- The visible pelvis of a robot figure, round a steel frame that bears all loads.
- Datum: robot's centre line, at the underside of the hip plate.
- Hip plate: 185 x 72 mm, 6.4 mm thick, with rounded ends. It is lowered in after the pelvis is in place, and is screwed down from above.
- Leg tubes: 32 mm, 74.5 mm each side of centre just under the plate, spreading by 4 degrees downward.
- Two 5 mm cables pass the plate, 45 mm ahead of and behind the centre.
- Hip shells, glued on: each meets the pelvis in a slanted plane, from 25 mm out and 112 below the datum to 120 mm out and 16 above.
- Waist shell: 194 x 124 mm, stands on the pelvis 44 mm above the datum.
- White, to match its neighbours; wiped clean.
- 120 a year.

The pelvis is a closed, rounded hollow about 150 mm high, with openings that can be cut later. That suits rotation moulding: one simple mould and an even 3 mm wall. The material is PA6, because the part is glued to the hips and painted white, and polyethylene takes neither well.

The two lower flanks are flat and slanted, so the hip shells meet it in a plane and have a broad face for glue. The top is flat for the waist.

The top opening follows the hip plate with 2 mm to spare all round, so the plate can be lowered in. A 24 x 104 mm slot across it gives the two cables their way past the plate, front and rear.

Each flank has a 40 mm hole for its 32 mm leg tube. The holes are centred 76.5 mm out, 2 mm more than the tubes at the plate, because the tubes have spread by about that much where they cross the flank. All openings are routed after moulding.

The part in CadQuery (millimetres):

```python
"""Pelvis. The origin is on the floor, on the robot's centre line: the brief's datum, the underside of the hip plate, is at z = 891.35. The front faces -y."""

import math
import cadquery as cq

LEG_X = 122
LEG_RISE = 680
LEG_LEAN = 4
HIP_X = LEG_X - LEG_RISE * math.tan(math.radians(LEG_LEAN))
HIP_PLATE_R = 36
HIP_END_R = 18
WALL = 3
PELVIS = [(783, -42, 42, -20, 22, 2.6), (789, -56, 56, -36, 38, 2.6), (803, -74, 74, -51, 53, 2.6), (830, -97, 97, -64, 68, 2.6), (870, -114, 114, -72, 76, 2.6), (897, -115, 115, -72, 76, 2.6),
          (915, -109, 109, -70, 72, 2.6), (935, -101, 101, -66, 66, 2.5)]
PELVIS_HOLE, PELVIS_HOLE_X, PELVIS_PLAY, PELVIS_NOTCH = 40, HIP_X + 2, 2, (24, 104)  # for the leg tubes, round the hip plate, and for the leads beside it
HIP_ZONE = [(25, 779), (120, 907), (200, 907), (200, 700), (25, 700)]  # x, z: beyond the groin


def ring_of(s, u0, u1, v0, v1, n):
    """Evenly spaced points on a rounded outline across the axis at s."""
    def spot(t):
        c, d = math.cos(t), math.sin(t)
        r = (abs(c) ** n + abs(d) ** n) ** (-1 / n)
        return cq.Vector((u0 + u1 + (u1 - u0) * r * c) / 2, (v0 + v1 + (v1 - v0) * r * d) / 2, s)
    return [spot(k * math.pi / 10) for k in range(3, 23)]


def section(points):
    return cq.Wire.assembleEdges([cq.Edge.makeSpline(points, periodic=True, parameters=list(range(len(points) + 1)))])


def bisect(values, s):
    """The place in the sorted values just after those up to s."""
    low, high = 0, len(values)
    while low < high:
        middle = (low + high) // 2
        if s < values[middle]:
            high = middle
        else:
            low = middle + 1
    return low


def even(rows, low, high, count):
    """Rows at even steps from low to high, on curves that pass through the given ones and never overshoot them."""
    steps = [math.hypot(b[0] - a[0], max(abs(v - u) for u, v in zip(a[1:5], b[1:5]))) for a, b in zip(rows, rows[1:])]
    rates = [[(v - u) / h for u, v in zip(a, b)] for a, b, h in zip(rows, rows[1:], steps)]
    slopes = [rates[0], *([2 * p * q / (p + q) if p * q > 0 else 0 for p, q in zip(a, b)] for a, b in zip(rates, rates[1:])), rates[-1]]
    run = [0]
    for step in steps:
        run.append(run[-1] + step)

    def row(s):
        k = min(bisect(run, s) - 1, len(steps) - 1)
        h, t = steps[k], (s - run[k]) / steps[k]
        return [(1 + 2 * t) * (1 - t) ** 2 * a + t * (1 - t) ** 2 * h * p + t * t * (3 - 2 * t) * b + t * t * (t - 1) * h * q for a, b, p, q in zip(rows[k], rows[k + 1], slopes[k], slopes[k + 1])]

    spots = [run[-1] * k / 400 for k in range(401)]
    first, last = (min(spots, key=lambda s: abs(row(s)[0] - level)) for level in (low, high))
    fine = [row(first + (last - first) * k / (count - 1)) for k in range(count)]
    return [[low, *fine[0][1:]], *fine[1:-1], [high, *fine[-1][1:]]]


def at_level(line, s):
    k = min(max(bisect([p.z for p in line], s) - 1, 0), len(line) - 2)
    return line[k] + (line[k + 1] - line[k]) * ((s - line[k].z) / (line[k + 1].z - line[k].z))


def body(rows, inset=0):
    """A smooth solid through the rows, so far inside them, end faces included."""
    rings = [ring_of(*row) for row in even(rows, rows[0][0] + inset, rows[-1][0] - inset, 60)]
    if inset:  # each point moves along the skin's normal, so that the wall is even
        fine = [ring_of(*row) for row in even(rows, rows[0][0], rows[-1][0], 120)]
        near = list(zip(fine[:1] + fine, fine, fine[1:] + fine[-1:]))
        lines = [[here[j] + (above[j] - below[j]).cross(here[(j + 1) % 20] - here[j - 1]).normalized() * inset for below, here, above in near] for j in range(20)]
        rings = [[at_level(line, ring[0].z) for line in lines] for ring in rings]
    return cq.Workplane(obj=cq.Solid.makeLoft([section(ring) for ring in rings]))


def pelvis_skin(inset=0):
    outline = cq.Workplane("XZ").polyline(HIP_ZONE).close()
    if inset:
        outline = outline.offset2D(inset, "intersection")
    zone = outline.extrude(200, both=True)
    return body(PELVIS, inset).cut(zone).cut(zone.mirror("YZ"))


def hip_plate_outline(plane, grow=0):
    lean = math.asin((HIP_PLATE_R - HIP_END_R) / HIP_X)
    big_r, small_r = HIP_PLATE_R + grow, HIP_END_R + grow
    bx, by = big_r * math.sin(lean), big_r * math.cos(lean)
    sx, sy = HIP_X + small_r * math.sin(lean), small_r * math.cos(lean)
    return (
        plane.moveTo(-bx, by)
        .threePointArc((0, big_r), (bx, by))
        .lineTo(sx, sy)
        .threePointArc((HIP_X + small_r, 0), (sx, -sy))
        .lineTo(bx, -by)
        .threePointArc((0, -big_r), (-bx, -by))
        .lineTo(-sx, -sy)
        .threePointArc((-HIP_X - small_r, 0), (-sx, sy))
        .close()
    )


def pelvis_opening():
    top = cq.Workplane("XY", origin=(0, 0, PELVIS[-1][0]))
    notch = top.rect(*PELVIS_NOTCH).extrude(-2 * WALL).edges("|Z").fillet(9)
    plate = cq.Workplane("XY", origin=(0, 0, PELVIS[-1][0]))
    return hip_plate_outline(plate, PELVIS_PLAY).extrude(-2 * WALL).union(notch)


leg_holes = (
    cq.Workplane("XY", origin=(0, 0, PELVIS[0][0]))
    .pushPoints([(PELVIS_HOLE_X, 0), (-PELVIS_HOLE_X, 0)])
    .circle(PELVIS_HOLE / 2)
    .extrude(110)
)

result = (
    pelvis_skin()
    .cut(pelvis_skin(WALL))
    .cut(pelvis_opening())  # the hip plate goes in through the top
    .cut(leg_holes)
)
```
